A floor sweeper's brush throws coarse litter into a drawer behind its hood, and this part carries and roofs that drawer so that it slides out to the right by hand. Measured from the brush axis (x rearward) and the floor (z up), the drawer fills x 37.6 to 71.6, z 9.5 to 48 and 97 mm either side of the middle, and a tongue to pull it by reaches 196 mm right of the middle; a pip under it, 6 mm across and 0.6 high at x 58 and 85 mm right of the middle, must click home, and a shoulder on the drawer that reaches back to x 78, its face 96.3 mm right of the middle, must find this part's right end to stop against, while the hood offers its flat rear face at x 34 with M4 threads at z 55.5, in the middle and 70 mm to each side. Full drawer and a careless hand press down with 20 N, the floor is often wet, nothing may hang lower than 7 mm, and 1,500 are needed a year.

The drawer needs a runner below, a wall behind and a roof above, and the only support is the hood's face in front. One strip bent three times does all of it: a flange on the hood, a roof, a back and a runner. It is 1 mm stainless 304, laser-cut and bent, since it lives in splashed water.

The roof clears the drawer by 0.3 mm and the back by 0.8, so it slides but can't tilt far. The runner reaches forward to x 46. The drawer's middle is at x 54.6, so its weight lies on the runner. With the drawer shut and 20 N spread along the runner's edge, 27 mm from the back, stress is 20 × 27 / (192 × 1²/6) = 17 MPa. Half out, the drawer rests on the runner's right end, with 96 mm of it still inside. A hand that presses 20 N on the tip of the tongue, 293 mm from the drawer's inner end, levers 20 × 293 / 96 = 61 N onto that end. If only 27 mm of the width bears it, stress is 61 × 27 / (27 × 1²/6) = 366 MPa, above the 205 MPa at which annealed 304 yields, so the runner can stay bent. The sheet must therefore be quarter-hard 304, which yields at 515 MPa and still takes these bends of 1 mm radius. Even that holds only while 70 mm of the drawer is inside; from there on the hand must carry it. Its underside stays 8.5 mm above the floor.

A 6.5 mm hole in the runner catches the pip. The pip is 0.6 mm high and the drawer has only 0.3 mm to rise, so just before it is home, sheet and drawer must spring by the other 0.3 mm, which makes the click. The sleeve ends 96 mm from the middle, 0.3 mm short of the drawer's shoulder, which stops against the back's edge. Three 4.5 mm holes take the hood's screws.

The part in OpenSCAD (millimetres):

```openscad
// Box sleeve. The debris box's roof and runner, on the hood's rear wall.

$fn = 96;
eps = 0.01;

DRY_HALF = 34;
DRY_PORTS = [[-27.5, 55.5], [27.5, 55.5], [-31.5, 14], [31.5, 14]];
TRAY_X = [37.6, 71.6];
TRAY_Z = [9.5, 48];
TRAY_GRIP = [46, 70, 196];
SLEEVE_T = 1;
SLEEVE_Y = 96;
SLEEVE_SCREWS = [-70, 0, 70];
TRAY_CATCH = [58, 85];

SLEEVE_Z = DRY_PORTS[1][1];

t = SLEEVE_T;
wall = DRY_HALF + t / 2;
roof = TRAY_Z[1] + 0.3 + t / 2;
back = TRAY_X[1] + 0.8 + t / 2;
ledge = TRAY_Z[0] - t / 2;
bend = 1.5 * t;  // centre line radius, for an inner radius of t

function arc(centre, r, start, end, steps = $fn / 4) =
    [for (i = [0 : steps])
        let (a = start + (end - start) * i / steps)
        centre + r * [cos(a), sin(a)]];

function reversed(points) = [for (i = [len(points) - 1 : -1 : 0]) points[i]];

// One face of the sheet, s to the left of its centre line, from the wall's top to the ledge's lip.
function face(s) = concat(
    [[wall + s, SLEEVE_Z + 6]],
    arc([wall + bend, roof + bend], bend - s, 180, 270),
    arc([back - bend, roof - bend], bend + s, 90, 0),
    arc([back - bend, ledge + bend], bend + s, 0, -90),
    [[TRAY_GRIP[0], ledge - s]]
);

module sheet() {
    rotate([90, 0, 0])
        linear_extrude(2 * SLEEVE_Y, center = true)
            polygon(concat(face(t / 2), reversed(face(-t / 2))));
}

difference() {
    sheet();

    for (y = SLEEVE_SCREWS)
        translate([DRY_HALF - eps, y, SLEEVE_Z])
            rotate([0, 90, 0])
                cylinder(d = 4.5, h = t + 2 * eps);

    translate([TRAY_CATCH[0], TRAY_CATCH[1], ledge - t])
        cylinder(d = 6.5, h = 2 * t);
}
```
